We're after the rubber that wipes the floor dry behind a cleaning robot. It wears, and cleaners replace it by hand. 800 a year go into new robots.

It wraps the outside of a steel wall: radius 333 mm, 82.5° to each side of the middle, 31 mm high. The wall's top edge is the datum; a plate lies on it, with its rim flush with the wall. Seven 4 mm pins stand 2 mm out of the wall, 16 mm below the datum, every 22° from −66° to 66°. An adjustable steel band presses the blade on from 1 mm above the datum to 33 mm below. The band's two hooks, 16 mm wide, pass through the blade into the wall at ±79°, at the pins' height.

At work the floor is 47 mm below the datum, and the blade should bend by 5 mm. About 25 N rests on it, on wet floors with detergent.

The wiping edge must be soft, tough and square. Natural rubber resists wear and tearing well, and a 3 mm sheet can be cut flat and bent round the wall by hand. A steel-rule die cuts outline, holes and slots in one stroke, so no mould is needed.

The blade is 54 mm high. It reaches 52 mm below the datum, 5 more than the floor, which gives the bend asked. At the top it stands 2 mm above the datum and covers the seam between wall and plate. Below the band 19 mm hang free.

Seven 4.5 mm holes hang it on the pins, so it stays in place while the band is closed. Two slots, 17 × 5 mm, let the hooks through. The ends run 1° past the wall.

All openings are symmetrical about the middle. A worn blade can therefore be turned with its outer face inward, and wipes with a second edge.

The model, in OpenSCAD:

```openscad
// Rear blade, drawn raised, with z = 0 on the floor. The datum, the wall's top edge, is at z = 97; the wall's axis is the z axis, and straight back is +y.

$fn = 96;

SIDES = [1, -1];  // left, right
SQUEEGEE_LIFT = 45;
SQUEEGEE_WALL = 4;
REAR_ARC = [0, 329, 82.5];  // centre y, radius, span
BLADE_T = 3;
BLADE_Z = [SQUEEGEE_LIFT, 99];
BLADE_SCREW_Z = 81;
BLADE_SQUEEZE = 0.3;
REAR_CLAMP_SPAN = 79;
HOOK = [16, 8];
HOOK_SLOT = 5;
REAR_PINS = [-66:22:66];
BLADE_PIN = [4, 6];

REAR_CLAMP_R = REAR_ARC[1] + SQUEEGEE_WALL + BLADE_T - BLADE_SQUEEZE;
d = BLADE_PIN[0] + 0.5;
short = -1;

// A rolled strip, span degrees to each side of straight back.
module curved_strip(centre_y, radius, t, span, z0, z1) {
    translate([0, centre_y, 0])
        rotate([0, 0, 90 - span])
            rotate_extrude(angle = 2 * span, $fn = 720)
                translate([radius, z0])
                    square([t, z1 - z0]);
}

// A place on the blade, angle degrees from straight back, with +y pointing outward.
module arc_seat(arc, radius, angle) {
    translate([0, arc[0], BLADE_SCREW_Z])
        rotate([0, 0, angle])
            translate([0, radius, 0])
                children();
}

// A hole's cutter, from above the place down to depth, inward.
module bore(diameter, depth, above = 0) {
    translate([0, above, 0])
        rotate([90, 0, 0])
            cylinder(d = diameter, h = depth + above);
}

difference() {
    curved_strip(REAR_ARC[0], REAR_ARC[1] + SQUEEGEE_WALL, BLADE_T,
                 REAR_ARC[2] - short, BLADE_Z[0], BLADE_Z[1]);

    for (a = REAR_PINS)
        arc_seat(REAR_ARC, REAR_CLAMP_R, a)
            bore(d, 10, above = 1);

    for (s = SIDES)
        arc_seat(REAR_ARC, REAR_CLAMP_R, s * REAR_CLAMP_SPAN)
            cube([HOOK_SLOT, 24, HOOK[0] + 1], center = true);
}
```
